- Carries a hollow motor's rotor and drives a reducer's input. Datum: the input's end face, z = 0, shaft toward +z.
- Reducer input: Ø42 outside, bore 29, six M3 threads 4.5 deep on a 35.5 mm circle. Its own bearings carry this end.
- Rotor: bore 51, from z = 1 to 18, slid on from +z and glued.
- Ball bearing 25 × 37 × 7 from z = 20.5.
- Then, on Ø25: washer 1, brake star 1.5, keyed washer 1.5 with a tab 3.7 wide, and a spring washer working at 1.2. A nut M24 × 0.5 closes the stack at a fixed height and ends at z = 36.5.
- A Ø19 tube turns slowly inside, full length.
- 2.3 N·m at peak, 3,000 rpm; the spring pushes 300 N.
- Dry, enclosed. 1,000 a year.

Every seat is round and shares one axis, so this is a lathe part. 303 turns cleanly and doesn't rust.

A short skirt, bored 42.04, fits over the reducer's input and centres the shaft. Six 3.4 mm holes run through a hub 16 mm thick, so M3 × 20 screws reach 4 mm into the threads. The hub is Ø50.96 for the rotor, with a shoulder at z = 1.

A neck of Ø27.4 gives the bearing its shoulder. The journal is drawn at 25.01 so that the inner ring sits tight. It ends at z = 32.7 in a step for the nut, which fixes the spring's height however hard the nut is turned. A 1 mm groove lets the thread run out.

The bore is 21, leaving 1 mm all round the tube. That makes the wall under the groove 1.15 mm, so the keyway is only 1 mm deep from the journal's surface. It is 4 mm wide and open at the end, so the keyed washer slides on.

The model, in CadQuery:

```python
"""Elbow motor shaft. The end face of the reducer's input, z = 0 in the brief, lies at z = 47.5 here."""

import cadquery as cq

CLEAR = {2: 2.4, 3: 3.4, 4: 4.5, 5: 5.5, 6: 6.6, 8: 9}
SLIP = 0.04
BEARING_PRESS = 0.01

gear_rise, gear_length = 21, 55.5
input_d, input_pcd = 42, 35.5
seat = 14
stack, winding = 13, 5.5
rotor_bore = 51
shaft_screw, shaft_bore, journal = 20, 21, 25
bearing_w = 7

SHAFT_SCREWS = 6
INPUT_THREAD = 4.5
MAGNET_OVERHANG = 2
INPUT_PILOT = 2.5
FLANGE_T = 3
WASHER_T = 1
STAR_T = 1.5
PRESSURE_T = 1.5
WAVE_HIGH = 1.2
KEYWAY = 4
KEYWAY_DEPTH = 1
FINE_RELIEF = 1
FINE_UNDERCUT = 0.7
POST = 16
RING_T = 3
READ_GAP = 0.5
READ_T = 3
CHAMFER = 0.3

face_z = seat - gear_rise  # output face
input_z = face_z - 1 + gear_length
stack_z = input_z + 3
stack_top = stack_z + stack
hub = shaft_screw - INPUT_THREAD + 0.5
hub_top = input_z + hub
sleeve_top = stack_top + winding + 3
bearing_z = sleeve_top + FLANGE_T - bearing_w
star_z = bearing_z + bearing_w + WASHER_T
wave_z = star_z + STAR_T + PRESSURE_T
nut_z = wave_z + WAVE_HIGH  # the shoulder that the nut is screwed down on
nut_thread = journal - 1
plate_z = sleeve_top + FLANGE_T + POST
ring_top = plate_z - READ_T - READ_GAP
shaft_top = ring_top - RING_T - READ_GAP

# It is centred on the gear's input end; the rotor slides on from behind.
bore_r = shaft_bore / 2
pilot_r = (input_d + SLIP) / 2
hub_r = (rotor_bore - SLIP) / 2
journal_r = (journal + BEARING_PRESS) / 2
neck_r = journal / 2 + 1.2
nose_r = nut_thread / 2
relief_r = (nut_thread - FINE_UNDERCUT) / 2
low = input_z - INPUT_PILOT
rotor_z = stack_z - MAGNET_OVERHANG

profile = [
    (bore_r, input_z),
    (pilot_r, input_z),
    (pilot_r, low + CHAMFER),
    (pilot_r + CHAMFER, low),
    (hub_r + 1.5, low),
    (hub_r + 1.5, rotor_z),
    (hub_r, rotor_z),
    (hub_r, hub_top - CHAMFER),
    (hub_r - CHAMFER, hub_top),
    (neck_r, hub_top),
    (neck_r, bearing_z),
    (journal_r, bearing_z),
    (journal_r, nut_z),
    (relief_r, nut_z),
    (relief_r, nut_z + FINE_RELIEF),
    (nose_r, nut_z + FINE_RELIEF),
    (nose_r, shaft_top - CHAMFER),
    (nose_r - CHAMFER, shaft_top),
    (bore_r, shaft_top),
]
shaft = cq.Workplane("XZ").polyline(profile).close().revolve(360, (0, 0, 0), (0, 1, 0))

# keyway, open at the shaft's end
keyway_length = 2 * (shaft_top - star_z - STAR_T) + KEYWAY
keyway = (
    cq.Workplane("YZ", origin=(journal / 2 - KEYWAY_DEPTH, 0, shaft_top))
    .slot2D(keyway_length, KEYWAY, 90)
    .extrude(2 * KEYWAY_DEPTH)
)

# screws into the gear's input
screw_holes = (
    cq.Workplane("XY", origin=(0, 0, hub_top))
    .polarArray(input_pcd / 2, 0, 360, SHAFT_SCREWS)
    .circle(CLEAR[3] / 2)
    .extrude(-hub)
)

result = shaft.cut(keyway).cut(screw_holes)
```
